This housing holds a worm stage on the welding head's bracket. Datum: the input shaft's axis, and the bracket's front face.

- The bracket has a pilot round the shaft, 20.96 mm across and 2.5 mm high, and takes M3 screws.
- The bronze wheel on the shaft is 20.1 mm over its teeth, its middle 18 mm in front of the face.
- The worm crosses 15.03 mm below the shaft, at that same 18 mm. It is 14 mm over its thread, and its shoulders are 21 mm apart. It runs in a 19 × 5 mm bearing at the motor's end and an 11 × 5 mm one at its tail.
- The motor's can is 35 mm across, with a spigot 18.97 mm across and 2.9 mm long, and two M3 threads, 13 mm each side of the worm's axis.

The worm pushes with up to 75 N either way. The stage runs in grease, and spatter flies outside. Leads pass in front: stay within 42 mm of the bracket's face, a 4 mm cover included. Sixty a year.

Worm and wheel mesh properly only if the worm's seats keep their distance from the bracket's pilot, so the bores for both are cut in one solid block, milled from 6061, 37 × 50 × 36 mm. The 36 mm depth just backs the 35 mm can, and with its cover the block stands 40 mm out.

A 21 mm bore runs right through. It fits the bracket's pilot and lets the block slide on over the wheel. The worm's two seats, 19 and 11 mm, are bored in line from the motor's side. The tail bearing stands on a floor and the motor's spigot backs the other, so thrust is taken both ways.

Two M3 screws pass through the block into the motor. Three more hold it to the bracket, with heads sunk 13 mm. A fourth, in the corner below the large bearing, would leave only 0.8 mm of wall. Three M2.5 threads take the cover that keeps the grease in.

CAD program (CadQuery, mm):

```python
"""Gear block. Origin on the input shaft's axis, 17 mm in front of the bracket's face; X along the worm, away from the motor, Z away from the bracket."""

from math import asin, cos, degrees, pi, radians, sin
import cadquery as cq

PITCH = {2: 0.4, 2.5: 0.45, 3: 0.5, 4: 0.7, 5: 0.8, 6: 1.0, 8: 1.25}
CLEAR = {2: 2.4, 2.5: 2.9, 3: 3.4, 4: 4.5, 5: 5.5, 6: 6.6, 8: 9.0}
SINK = {2: 4.3, 2.5: 5.0, 3: 6.0, 4: 7.5, 5: 9.5, 6: 10.5}
LEAD_IN = 0.5


def toward(point, length, angle):
    return point[0] + length * cos(radians(angle)), point[1] + length * sin(radians(angle))


BRACKET_FRONT = -17
BEARINGS = {"6201": (12, 32, 10), "6900": (10, 22, 6), "6800": (10, 19, 5), "685": (5, 11, 5)}
PILOT_D = 21
BLOCK_W = 37
BLOCK_TOP = 18
BLOCK_BOTTOM = -32
BLOCK_FRONT = 19
COVER_SCREWS = [toward((0, 0), 14.6, a) for a in (90, 210, 330)]
BLOCK_SCREWS, BLOCK_SCREW_SEAT = [(-13, 13), (13, 13), (13, -27)], 6
WORM_D = 12
WORM_Z = 1
WHEEL_GEAR = dict(module=1, teeth=18, shift=0, backlash=0.08)
WORM_HELIX = degrees(asin(WHEEL_GEAR["module"] / WORM_D))
WORM_LEAD = pi * WHEEL_GEAR["module"] / cos(radians(WORM_HELIX))
WHEEL_D = WHEEL_GEAR["teeth"] * WORM_LEAD / pi
WORM_Y = -(WHEEL_D + WORM_D) / 2
WORM_SHOULDER = 10.5
WORM_SEAT_END = 15.5
WORM_ROOM_D = 15
MOTOR_SCREW_R = 13
MOTOR_SCREW_SINK = 4.5


def tap(body, points, d, depth):
    """Tapped holes in the front face, with the core drilled two pitches deeper."""
    for hole_d, hole_depth in ((d, depth), (d - PITCH[d], depth + 2 * PITCH[d])):
        body = body.faces(">Z").workplane(origin=(0, 0, 0)).pushPoints(points).hole(hole_d, hole_depth)
    return body


def worm_bore():
    """The stepped bore for the worm and its bearings, open toward the motor."""
    mouth = -BLOCK_W / 2
    seat_r = BEARINGS["6800"][1] / 2
    room_r = WORM_ROOM_D / 2
    end_r = BEARINGS["685"][1] / 2
    return (
        cq.Workplane("XY", origin=(0, WORM_Y, WORM_Z))
        .polyline([
            (mouth, 0),
            (mouth, seat_r + LEAD_IN),
            (mouth + LEAD_IN, seat_r),
            (0.2 - WORM_SHOULDER, seat_r),
            (0.2 - WORM_SHOULDER, room_r),
            (WORM_SHOULDER, room_r),
            (WORM_SHOULDER, end_r),
            (WORM_SEAT_END, end_r),
            (WORM_SEAT_END, 8 / 2),
            (WORM_SEAT_END + 1, 8 / 2),
            (WORM_SEAT_END + 1, 0),
        ])
        .close()
        .revolve(360, (0, 0, 0), (1, 0, 0))
    )


MOTOR_SCREWS = [(0, k * MOTOR_SCREW_R) for k in (1, -1)]

block = (
    cq.Workplane("XY", origin=(0, (BLOCK_TOP + BLOCK_BOTTOM) / 2, BRACKET_FRONT))
    .rect(BLOCK_W, BLOCK_TOP - BLOCK_BOTTOM)
    .extrude(BLOCK_FRONT - BRACKET_FRONT)
    .edges("|Z")
    .fillet(1)
    .faces(">Z")
    .workplane(origin=(0, 0, 0))
    .hole(PILOT_D)
    .cut(worm_bore())
    .faces(">X")
    .workplane(origin=(0, WORM_Y, WORM_Z))
    .pushPoints(MOTOR_SCREWS)
    .cboreHole(CLEAR[3], SINK[3], MOTOR_SCREW_SINK)
    .faces(">Z")
    .workplane(origin=(0, 0, 0))
    .pushPoints(BLOCK_SCREWS)
    .cboreHole(CLEAR[3], SINK[3], BLOCK_FRONT - BLOCK_SCREW_SEAT)
)

result = tap(block, COVER_SCREWS, 2.5, 6)
```
